The platform is the skeleton of a robot's nodding upper body. Origin: centre of the nod axis; x sideways, y rear, z up, mm.

- It hangs between bearings whose inner faces are at x = ±63.5, on a 5.98 shaft pushed in from +x.
- The drive hub meets it at x = 57: pilot 9 across, reaching 63.4; key 4 x 6, 14 above the axis; screws y = ±7.5, z = 6. It passes 3 N m.
- Stop pads at x = -58.5, y = ±26, z = -8.8 must meet it at 17° forward and 12° back.
- Drives below rise to z = 20, and the worm wheel on the drive hub, at x = 41 to 51, to z = 26.3.
- Battery 67 x 56 x 19.5, centre y = 24, swells 2; it needs a fire enclosure, finger access and a lead exit to the rear.
- Upper frame: screws (±58.5, -45 and -19), z = 37. Front shell: (±26, -65), z = 37, on brackets that hang down in front of y = -72. Rear shell: x = ±44, z = 40, from behind at y = 55.
- Cable loop from below, 4.5 thick: gripped at (-20, -2), z = 13, it rises through the plate at (-41, -16).
- Standby key, a 12 mm push button in the rear shell: x = 0, z = 30, reaching in to y = 65; its nut is 18 across flats.

Shells leave 95.8 radius round the origin. Moving mass 1.3 kg; 20,000 yearly.

A battery tray, two bearing legs and three sets of mounts in one moulding keep every position relative to the nod axis. PA6-GF30 in a V0 grade serves both stiffness and the fire enclosure.

The plate lies 28 mm above the axis, clear of the drives, with a rim and ribs to 34 mm. Two gusseted legs reach down. One takes the hub's pilot and has a slot for its key; the slot is 1 mm longer than the key and points at the axis, so pilot and key do not fight. The other has a funnel and four crush ribs that grip the shaft. Its lower edge is cut at two angles, so that it lands flat on the stop pads.

The pocket is 23 mm deep. Its wall runs on round two finger bays and a lead bay, and opens only at a slot for a grommet. Brass inserts suit its cover, which is opened at each battery change. Side wings reach 90.5 mm and back the shells when someone lifts the robot.

CAD program (CadQuery, mm):

```python
"""Platform. z = 0 is the table that the robot stands on; the nod axis, here called the bow axis, lies at z = 67."""

import math
import cadquery as cq

bow_z = 67  # the bow axis runs through the middle of the belly
belly_r = 98
wall, rib_t, draft = 2.2, 1.4, 0.6
boss_d = 6.2
pilot_d = 2.3
clear_d = 3.3
small_insert = (3, 4, 4)
crush_rib_r = 0.45  # the ribs still grip when their seat is moulded at its loosest
deck_z = 53
bow_bearing, bow_bearing_x = (6, 13, 5), 63.5  # 686
leg_bore_d = 5.95
leg_x, leg_t, wheel_screw = 57, 3, (7.5, 6)
hub_key_r, hub_key, hub_key_slack = 14, (4, 6), 1  # the key's slot points at the axis, and is so much longer
bore_lead = 0.5
pilot_hub_d = 9
pad_h = 3
loop_d = 4.5
loop_clip = (-20, -2, 80)
loop_window = (-41, -22)
bow_range = (-10, 15)
overtravel = 2
platform_r, platform_z, platform_front, platform_rib_z, frame_z = 84, 95, -71.5, 101, 104
frame_screw_x, frame_screw_ys = 58.5, (-45, -19)
angle_screw = (26, -65)
lug_screw = (44, 107)
lug_y = 55
wing_r, wing_w = 90.5, 60
socket_depth = 4
key_z = 97
key_well_d = 17
key_length = 24
battery, battery_y, battery_screws = (67, 56, 19.5), 24, [(-28, -9.5), (28, -9.5), (0, 57.5)]
finger_bay, lead_bay, lead_bay_wall = (9, 23), (16, 6.6), 1.9  # the lead has 5 mm free between the pack and its grommet
grommet_hole_d = 8
grommet_groove = 2
grommet_z = 113  # midway between the lead's lowest and highest exit
battery_room = 3.5
link_sockets = {"drive": (-13, -28.5, 0), "face": (15, -28.5, 0), "sound": (21, -20.5, 180), "belly": (-32, -16, 90), "key": (0, 29.5, 0), "battery": (-17, 27, 0),
                "speaker left": (31.5, -7, 90), "lamp left": (31.2, 2, 270), "speaker right": (-31.5, -7, 90), "lamp right": (-31.2, 2, 90)}


def polar(r, angle):
    return r * math.cos(math.radians(angle)), r * math.sin(math.radians(angle))


def ring_of(r, count, first=0):
    return [polar(r, first + 360 * k / count) for k in range(count)]


def pair(x, y):
    return [(-x, y), (x, y)]


def corners(x, y):
    return pair(x, -y) + pair(x, y)


def moved(spots, by):
    return [(x + by[0], y + by[1]) for x, y in spots]


slope = math.tan(math.radians(draft))
level = cq.Plane((0, 0, 0), (1, 0, 0), (0, 0, 1))
rearward = cq.Plane((0, 0, 0), (-1, 0, 0), (0, 1, 0))  # sketches on it read (-x, z) and are raised along +y
axle = cq.Plane((0, 0, bow_z), (0, 1, 0), (1, 0, 0))
deck_top_z = deck_z + wall
platform_top_z = platform_z + wall
battery_top_z = platform_top_z + battery[2]
pocket_top_z = battery_top_z + battery_room
insert_floor_z = pocket_top_z - small_insert[2] - 1.5
hub_x = bow_bearing_x - 0.1
battery_lead_at = (link_sockets["battery"][0], battery_y + battery[1] / 2)
lead_bay_size = (lead_bay[0], 2 * lead_bay[1])  # its front half lies in the pocket
grommet_at = (battery_lead_at[0], battery_lead_at[1] + lead_bay[1] + (lead_bay_wall - (pocket_top_z - platform_top_z) * slope) / 2)  # in the middle of the drafted wall
grommet_plane = cq.Plane((*grommet_at, grommet_z), rearward.xDir, rearward.zDir)
frame_screws = [spot for y in frame_screw_ys for spot in pair(frame_screw_x, y)]
key_seat_y = round(math.sqrt(belly_r**2 - (key_z + key_well_d / 2 - bow_z) ** 2) - 1, 1)


def turn(points, on=level):
    """Revolves a half section of (r, z) points about the plane's normal."""
    half = cq.Workplane(cq.Plane(on.origin, on.xDir, on.yDir * -1))
    return half.polyline(points).close().revolve(360, (0, 0, 0), (0, 1, 0))


def cones(spots, root_r, tip_r, root, tip, on=level):
    """Round posts with those radii at their roots and tips."""
    way = 1 if tip > root else -1
    cone = cq.Solid.makeCone(root_r, tip_r, abs(tip - root), cq.Vector(0, 0, 0), cq.Vector(0, 0, way))
    return cq.Workplane(on).workplane(offset=root).pushPoints(spots).eachpoint(lambda spot: cone.moved(spot), True)


def boss(spots, d, root, tip, on=level):
    """Drafted round posts, d across at their tips. Subtracted, they are cored wells."""
    return cones(spots, d / 2 + abs(tip - root) * slope, d / 2, root, tip, on)


def bore(spots, d, start, end, on=level):
    """Straight holes."""
    return cq.Workplane(on).workplane(offset=start).pushPoints(spots).circle(d / 2).extrude(end - start)


def cored(spots, d, mouth, end, on=level):
    """Deep holes of that mean size, drafted toward the mouth where the core pin leaves."""
    return boss(spots, d - abs(end - mouth) * slope, mouth, end, on)


def peg(spots, d, root, tip, lead=0.4, on=level):
    """Posts with a chamfer at their tips."""
    shoulder = tip - lead if tip > root else tip + lead
    return boss(spots, d, root, shoulder, on).add(cones(spots, d / 2, d / 2 - lead, shoulder, tip, on))


def cable_grip(at, d, root):
    """Two round posts, between which a lead is pinched and bends without an edge, on a web that it lies on."""
    x, y, z = at
    way, post = 1 if z > root else -1, 3.6
    posts = boss(moved(ring_of((d + post - 0.4) / 2, 2, 90), (x, y)), post, root, z + way * (d / 2 + 1.2))
    return posts.add(pad([(x, y)], (2, d + post), root, z - way * d / 2))


def pad(spots, size, root, tip, r=0, taper=draft):
    """Drafted blocks, of that size at their roots. Subtracted, they are pockets and windows."""
    outline = cq.Sketch().push(spots).rect(*size)
    if r:
        outline = outline.reset().vertices().fillet(r)
    return cq.Workplane("XY", origin=(0, 0, root)).placeSketch(outline).extrude(tip - root, taper=taper)


def crush(d):
    """How far a rib stands out of a seat of that size."""
    return 0.1 if d < 40 else 0.15


def in_bore(d, count):
    return ring_of(d / 2 - crush(d) + crush_rib_r, count, 180 / count)


def funnel(d, mouth, way, lead, on=level):
    """The lead-in of a bore that runs on along the plane's normal, that way. It runs out through the bore's ribs."""
    return turn([(0, mouth), (d / 2 + lead, mouth), (d / 2 - 0.3, mouth + way * (lead + 0.3)), (0, mouth + way * (lead + 0.3))], on)


def across(points, x0, x1):
    """A side view of (y, z) points, run along x."""
    return cq.Workplane("YZ", origin=(x0, 0, 0)).polyline(points).close().extrude(x1 - x0)


def lug_windows():
    """Through these the mould reaches the undersides of the lugs' pegs."""
    return pad(pair(lug_screw[0], lug_y - socket_depth / 2), (boss_d + 2.4, socket_depth + 1.6), platform_z, lug_screw[1])


def key_slot():
    """The slot for the clutch hub's key. Its ribs run right through, so that the core draws; the key's chamfer is the lead-in."""
    outline = (
        cq.Sketch()
        .rect(hub_key[0], hub_key[1] + hub_key_slack)
        .vertices()
        .fillet(1)
        .reset()
        .push(corners(hub_key[0] / 2 - crush(hub_key[0]) + crush_rib_r, hub_key[1] / 4))
        .circle(crush_rib_r, mode="s")
    )
    return cq.Workplane("YZ", origin=(leg_x - 2, 0, bow_z + hub_key_r)).placeSketch(outline).extrude(leg_t + 3)


drop = deck_top_z + pad_h - bow_z


def bowed(y, angle):
    """The (y, z) place of a point on the deck's pads, turned about the bow axis."""
    c, s = math.cos(math.radians(angle)), math.sin(math.radians(angle))
    return y * c - drop * s, bow_z + y * s + drop * c


front, rear = ([bowed(y, angle) for y in ys] for ys, angle in (((-31, 0), -bow_range[1] - overtravel), ((0, 31), overtravel - bow_range[0])))
stop_leg = [(-33, platform_z), *front, *rear, (33, platform_z)]
wheel_leg = [(-16, platform_z), (-13, bow_z - 2), (-5, bow_z + drop), (5, bow_z + drop), (13, bow_z - 2), (16, platform_z)]
screw_z = bow_z + wheel_screw[1]
leg_sections = cq.Workplane("XZ")
for side in (1, -1):
    leg_sections = leg_sections.polyline(
        [(side * (x + way * (z - screw_z) * slope), z) for x, way, z in ((leg_x, -1, 50), (leg_x + leg_t, 1, 50), (leg_x + leg_t, 1, platform_z), (leg_x, -1, platform_z))]
    ).close()
legs = (
    across(stop_leg, -leg_x - 5, -leg_x + 1)
    .union(across(wheel_leg, leg_x - 1, leg_x + 5))
    .intersect(leg_sections.extrude(50, both=True))
)

part = turn([(0, platform_z), (platform_r, platform_z), (platform_r - 0.1, platform_rib_z), (platform_r - 1.8, platform_rib_z), (platform_r - 1.9, platform_top_z), (0, platform_top_z)])
# wings that back both shells across the seam
wings = (
    cq.Workplane("XY", origin=(0, 0, platform_z))
    .circle(wing_r)
    .extrude(wall)
    .intersect(cq.Workplane("XY", origin=(0, 0, platform_z)).rect(2 * wing_r + 2, wing_w).extrude(wall))
)
part = part.union(wings)
chord = math.sqrt(platform_r**2 - platform_front**2)
part = part.union(pad([(0, platform_front + 0.9)], (2 * chord - 4, 1.8), platform_top_z, platform_rib_z))
part = part.cut(across([(platform_front + 0.05, platform_z - 1), (platform_front + 0.15, platform_rib_z + 1), (-90, platform_rib_z + 1), (-90, platform_z - 1)], -60, 60))
for y in (frame_screw_ys[0], 0, 45):
    part = part.union(pad([(0, y)], (2 * math.sqrt((platform_r - 1) ** 2 - y * y), rib_t), platform_top_z, platform_rib_z))
part = part.union(pad(pair(angle_screw[0], -35.5), (rib_t, 70), platform_top_z, platform_rib_z))
part = part.union(pad(pair(frame_screw_x, 0), (rib_t, 117), platform_top_z, platform_rib_z))
posts = frame_screws + pair(*angle_screw)
part = part.union(boss(posts, boss_d, platform_top_z, frame_z))
part = part.cut(cored(posts, pilot_d, frame_z, platform_z))

# the battery's pocket is its fire enclosure: the wall runs on round two bays for fingers and one for the lead, and is open only at the lead's grommet
bays = (battery[0] + 2 * finger_bay[0], finger_bay[1])
part = (
    part.union(pad([(0, battery_y)], (battery[0] + 4.6, battery[1] + 4.6), platform_top_z, pocket_top_z, r=2.5))
    .union(pad([(0, battery_y)], [side + 3.7 for side in bays], platform_top_z, pocket_top_z, r=4))
    .union(pad([battery_lead_at], [side + 2 * lead_bay_wall for side in lead_bay_size], platform_top_z, pocket_top_z, r=4))
    .union(boss(battery_screws, 2 * small_insert[1], platform_top_z, pocket_top_z))
    .cut(pad([(0, battery_y)], (battery[0] + 0.9, battery[1] + 0.9), pocket_top_z, platform_top_z, r=0.6))
    .cut(bore(battery_screws, small_insert[1], pocket_top_z, insert_floor_z))
    .cut(boss(battery_screws, small_insert[1], platform_z, insert_floor_z - 2))
    .cut(pad([(0, battery_y)], bays, pocket_top_z, platform_top_z, r=2.2))
    .cut(pad([battery_lead_at], lead_bay_size, pocket_top_z, platform_top_z, r=2.2))
)

# the grommet's slot: round at the bottom, with a lead-in at its mouth
r, depth = grommet_hole_d / 2 + 0.05, pocket_top_z - grommet_z
mouth = r + depth * slope
part = part.cut(
    cq.Workplane(grommet_plane)
    .moveTo(-r, 0)
    .threePointArc((0, -r), (r, 0))
    .lineTo(mouth, depth - bore_lead)
    .lineTo(mouth + bore_lead, depth)
    .lineTo(-mouth - bore_lead, depth)
    .lineTo(-mouth, depth - bore_lead)
    .close()
    .extrude(grommet_groove, both=True)
)

# the window that the cable loop rises through, its grip near the axis, room for the standby key, and a window to reach the loop
part = (
    part.cut(pad([loop_window], (14, 30), platform_z, platform_top_z, r=4, taper=0))
    .union(cable_grip(loop_clip, loop_d, platform_z))
    .cut(pad([(0, platform_r)], (26, 2 * (platform_r - key_seat_y + key_length + 3)), platform_rib_z + 1, platform_z, r=3))
    .cut(pad([(0, -26)], (46, 28), platform_z, platform_top_z, r=6, taper=0))
)

# lugs for the rear shell's lower screws, cored from below
lugs = pair(lug_screw[0], lug_y - socket_depth - 5)
part = (
    part.union(pad(lugs, (boss_d + 1.2, 9), platform_top_z, lug_screw[1] + boss_d / 2 + 0.4))
    .cut(pad(lugs, (3.2, 5), platform_z, lug_screw[1] - boss_d / 2))
    .cut(lug_windows())
    .union(peg(pair(*lug_screw), boss_d, lug_y - socket_depth - 1, lug_y, 0.8, rearward))
    .cut(cored(pair(*lug_screw), pilot_d, lug_y + 0.1, lug_y - 9, rearward))
)

# legs, their gussets, and their hubs
gussets = (
    cq.Workplane("XZ")
    .polyline([(-leg_x - 2, platform_z - 16), (leg_x + 2, platform_z - 16), (leg_x + 17, platform_z), (-leg_x - 17, platform_z)])
    .close()
    .extrude(20, both=True)
    .intersect(pad(corners(leg_x + 10, 12), (16, rib_t + 0.2), platform_z, platform_z - 17))
)
part = (
    part.union(legs)
    .union(gussets)
    .union(turn([(0, -leg_x - 1), (5.5, -leg_x - 1), (5.4, 1.4 - hub_x), (4, -hub_x), (0, -hub_x)], axle))
    .union(boss([(0, 0)], pilot_hub_d + 3.6, leg_x + 1, hub_x - 1.4, axle))
)

# the shaft comes from +x through the clutch hub, which has its pilot in that leg; the other leg has a funnel, and ribs that grip the shaft without play
part = (
    part.cut(bore([(0, 0)], pilot_hub_d + 0.1, leg_x - 1, hub_x, axle))
    .cut(bore([(0, 0)], leg_bore_d, 1 - leg_x, -hub_x, axle))
    .union(bore(in_bore(bow_bearing[0], 4), 2 * crush_rib_r, -leg_x - 0.2, -hub_x, axle))
    .cut(funnel(leg_bore_d, 0.2 - leg_x, -1, 2 * bore_lead, axle))
)

# the clutch hub's screws, and a slot whose ribs grip the flanks of its key
part = part.cut(bore(pair(wheel_screw[0], screw_z), clear_d, leg_x - 1, leg_x + leg_t + 1, "YZ")).cut(key_slot())

result = part
```
